Housing for a potted cylinder switch, locked in a groove of an aluminium body amid weld spatter; 6,000 a year. x runs from the lamp end toward the cable, y from the groove's middle, z out from the body's side.

- Groove: mouth 4.6, chamber 6.4, lips 1.2 thick, floor at z -4.2 with corners of radius 1.2.
- Board: x 1.3 to 17.8, z -2.65 to 10.35, y 0.2 to 1.0. Components reach y -1.02 to 2.22; below z 1.2, only -1.02 to 1.0.
- Lamp window: x 0 to 7, seated at z 8.7, 3.3 high; two locating rails, 5.7 over both and 4.1 between, reach 1 below the seat from x 1.6.
- Cable: 6 mm, at z 7.6, leaving at x 25; bush tongue 6.3 wide, bottom at z 1.25. Resin enters here.
- M2.5 x 10 set screw at x -3.5, tip on the groove floor, 0.15 N·m; brass insert 3.5 x 4, top at z 5.6, inner-end flange 4.8 x 0.8.
- Room: 36 long, 10 wide, up to z 14.

PBT-GF30 is stiff enough for the screw's thrust and is injection moulded round the brass insert. The mould parts down the middle, so the T-foot's side recesses release without slides. Slides form the board's room, the screw well and, from below, the screw's 2.7 mm hole through the foot.

The foot is 6 mm wide with a 4.3 mm neck and reaches 3.9 mm down, free to slide in the groove. The screw pushes on the groove's floor and lifts the foot against the lips with about 270 N. The insert's flange pulls against 3.2 mm of plastic.

The board stands on edge in a pocket, 2.7 mm wide at the cable end, that runs down into the foot, bringing its lower edge close to the magnet. Above the foot the housing is 8.2 mm wide, with 0.9 mm walls at the cable end, backed by resin once potted. It stays 0.3 mm off the body's side.

The cable end is fully open, for board, bush and resin. A 7 mm tab beyond the lamp end carries the screw.

CAD program (build123d, mm):

```python
"""Switch housing."""

from build123d import *

SLOT_LIP = 1.2
EDGE = 0.3  # margin for picking edges by their place
SW_LEN, SW_W, SW_H, SW_GAP, SW_R = 25, 8.2, 12, 0.3, 0.6
TAB_LEN, TAB_H = 7, 6
FOOT_W, NECK_W, FOOT_DEPTH, FOOT_CHAMFER, FOOT_LEAD = 6, 4.3, 3.9, 0.7, 0.5  # T-foot for the switch groove; it goes in tab first
SW_WALL, FOOT_WALL, POCKET_W = 0.9, 0.85, 2.7  # the board stands in a pocket down in the foot
DRAFT, ROOM_R = 0.6, 0.4
WINDOW_LEN = 7
WINDOW_H = 3.3
END_WALL = 1.3
SCREW_D = 2.5
SCREW_HOLE = 2.7
SCREW_WELL_D, SCREW_WELL_FLOOR = 4.8, 5.6
INSERT_D, INSERT_LEN = 3.5, 4
INSERT_FLANGE_D, INSERT_FLANGE = 4.8, 0.8  # moulded in: the screw's thrust draws this flange against 3.2 of plastic
LOW = (Align.CENTER, Align.CENTER, Align.MIN)
HIGH = (Align.CENTER, Align.CENTER, Align.MAX)


def both_sides(half):
    return [*half, *[(-y, z) for y, z in half[::-1]]]


def switch_room():
    """The hollow of the switch, open at the cable end."""
    floor = SW_GAP + SW_WALL
    with BuildPart() as room:
        with BuildSketch(Plane.YZ.offset(SW_LEN)) as mouth:
            Polygon(*both_sides([(POCKET_W / 2, FOOT_WALL - FOOT_DEPTH), (POCKET_W / 2, floor), (SW_W / 2 - SW_WALL, floor),
                                 (SW_W / 2 - SW_WALL, SW_H - SW_WALL)]), align=None)
            fillet(mouth.vertices(), ROOM_R)
        extrude(amount=END_WALL - SW_LEN, taper=DRAFT)
    return room.part


INSERT_IN_SWITCH = Pos(-TAB_LEN / 2, 0, SCREW_WELL_FLOOR)


def screw_way():
    """The stepped hole in the tab: a shallow well, the room of the insert, and clearance through the foot."""
    insert = make_insert()
    with BuildPart() as way, Locations(INSERT_IN_SWITCH):
        Cylinder(SCREW_WELL_D / 2, TAB_H - SCREW_WELL_FLOOR, align=LOW)
        add(insert)
        Cylinder(SCREW_HOLE / 2, SCREW_WELL_FLOOR + FOOT_DEPTH, align=HIGH)
    return way.part


def make_insert():
    with BuildPart() as insert:
        Cylinder(INSERT_D / 2, INSERT_LEN, align=HIGH)
        with Locations((0, 0, -INSERT_LEN)):
            Cylinder(INSERT_FLANGE_D / 2, INSERT_FLANGE, align=LOW)
        Hole(SCREW_D / 2)
    return insert.part


room, way = switch_room(), screw_way()
sill = SW_H - WINDOW_H
with BuildPart() as housing:
    with BuildSketch(Plane.XZ):
        Polygon((-TAB_LEN, -FOOT_DEPTH), (SW_LEN, -FOOT_DEPTH), (SW_LEN, SW_H), (WINDOW_LEN, SW_H), (WINDOW_LEN, sill), (0, sill), (0, TAB_H),
                (-TAB_LEN, TAB_H), align=None)
    extrude(amount=SW_W / 2, both=True, taper=DRAFT)
    long_edges = housing.edges().filter_by(Axis.X).filter_by(lambda e: abs(e.center().Y) > NECK_W / 2)
    fillet([e for e in long_edges if min(abs(e.center().Z - SW_H), abs(e.center().Z - TAB_H)) < EDGE], SW_R)
    with BuildSketch(Plane.YZ):
        Polygon(*both_sides([(FOOT_W / 2 - 2 * FOOT_CHAMFER, -FOOT_DEPTH - FOOT_CHAMFER), (FOOT_W / 2, FOOT_CHAMFER - FOOT_DEPTH), (FOOT_W / 2, -SLOT_LIP),
                             (NECK_W / 2, -SLOT_LIP), (NECK_W / 2, SW_GAP), (SW_W, SW_GAP), (SW_W, 2 * SW_H)]), align=None)
    extrude(amount=2 * SW_LEN, both=True, mode=Mode.INTERSECT)
    nose = housing.edges().filter_by(lambda e: e.center().X < EDGE - TAB_LEN and e.center().Z < SW_GAP - EDGE and abs(e.center().Y) > EDGE)
    chamfer(nose, FOOT_LEAD)  # lead-in for the groove, on foot, shoulders and neck
    add([room, way], mode=Mode.SUBTRACT)

result = housing.part
```
